A ball bearing has to sit deep inside a cast iron wrist neck, where we cannot bore a seat for it. Design the piece that carries it.

Measure from the machined face at the neck's rear, 5 mm inside its rim. A reducer with a 56 mm hole is bolted flat against this face at the end, so nothing may stand out of it but the shaft. There is a bore of 82 mm, 40 deep. Beyond it the hole is as cast, 74 mm, right through to the front. The bearing is 62 mm outside and 16 wide, and its front face must stand at 204 mm. A shaft of up to 34 mm runs through the whole length at about 1,150 rpm, in oil. A bevel pinion just ahead of the bearing loads it with up to 3.8 kN across the axis, and the bearing may give way by 0.05 mm at most. Everything goes in from the rear. Yearly need: 1,500.

Only the first 40 mm of the neck can locate anything, so this is a cantilevered tube, turned from S355 in one piece with the bearing's seat.

The rear end is 82.08 mm, a press fit of 0.08 in the bore. The step at its front end lands on the bore's floor and sets the depth. This end is 39.7 mm long in a bore 40 deep. At the full 40 it would have nothing to spare, and a sleeve slightly too long would hold the reducer off its face. The 0.3 mm is taken off at the rear; with ±0.1 on this end and on the bore's depth, it stays at least 0.1 mm below the face. From there the tube is 70 mm outside, 2 mm clear of the cast wall all round, and 56 mm inside, which clears the shaft by 11 mm.

The bearing's middle stands 156 mm beyond the seat. At 3.8 kN the 70/56 section sees 593 N m, or 30 MPa, and bends 0.034 mm. Shear adds 0.010 mm in so short a tube, which makes 0.044: within the 0.05 allowed, but with only 0.006 left for any give in the press fit. At the front the bore opens to 61.984 mm for 16 mm, so the outer ring is pressed in against a 3 mm shoulder.

The model, in FreeCAD:

```python
"""Bearing sleeve."""

import math
import FreeCAD as App
import Part
from FreeCAD import Vector

LEAD = 0.5  # lead-in of turned edges; milled seats have twice as much
GRIP = 0.02  # on the diameter of a pressed pin or large inner ring; sleeves have four times as much
N6 = 0.016
BEARINGS = {"6801": (12, 21, 5), "6003": (17, 35, 10), "6203": (17, 40, 12), "6006": (30, 55, 13), "6206": (30, 62, 16), "6011": (55, 90, 18), "61820": (100, 125, 13),
            "NNF5007": (35, 62, 36), "NNF5010": (50, 80, 40)}
A4_FACE = -262
NECK_BORE, SLEEVE_SEAT = 74, (82, 40)
SLEEVE_BACK = 0.3  # from the neck's machined face in to the sleeve, which must not hold the reducer off
BEVELS = {"A5": dict(module=2.5, teeth=(24, 32), face=12, bores=(30, 25), hubs=(58, 47)),
          "A6 first": dict(module=2, teeth=(18, 22), face=7, bores=(12, 15), hubs=(35, 45)),
          "A6 second": dict(module=2, teeth=(16, 32), face=9, bores=(12, 20), hubs=(45, 36))}


def stepped(z, steps):
    points = []
    for d, end in steps:
        points += [Vector(d / 2, 0, z), Vector(d / 2, 0, end)]
        z = end
    return points


def turned(outside, inside, start=0):
    """Cylinders (diameter, up to z) in a row, outside and inside, with a lead-in on every outer corner."""
    ring = stepped(start, outside) + stepped(start, inside)[::-1]
    points = []
    for k, p in enumerate(ring):
        a, b = ring[k - 1], ring[(k + 1) % len(ring)]
        convex = (p.x - a.x) * (b.z - p.z) > (p.z - a.z) * (b.x - p.x)
        if convex:
            size = min(LEAD, 0.4 * math.dist(a, p), 0.4 * math.dist(b, p))
            points += [p + (q - p) * (size / math.dist(p, q)) for q in (a, b)]
        else:
            points.append(p)
    profile = Part.Face(Part.makePolygon(points + [points[0]]))
    return profile.revolve(Vector(0, 0, 0), Vector(0, 0, 1), 360)


end, (_, seat, wide) = -BEVELS["A5"]["hubs"][0] - A4_FACE, BEARINGS["6206"]  # heights are from the neck's machined face
sleeve = turned([(SLEEVE_SEAT[0] + 4 * GRIP, SLEEVE_SEAT[1]), (NECK_BORE - 4, end)], [(56, end - wide), (seat - N6, end)], start=SLEEVE_BACK)

result = sleeve
Part.show(result)
```
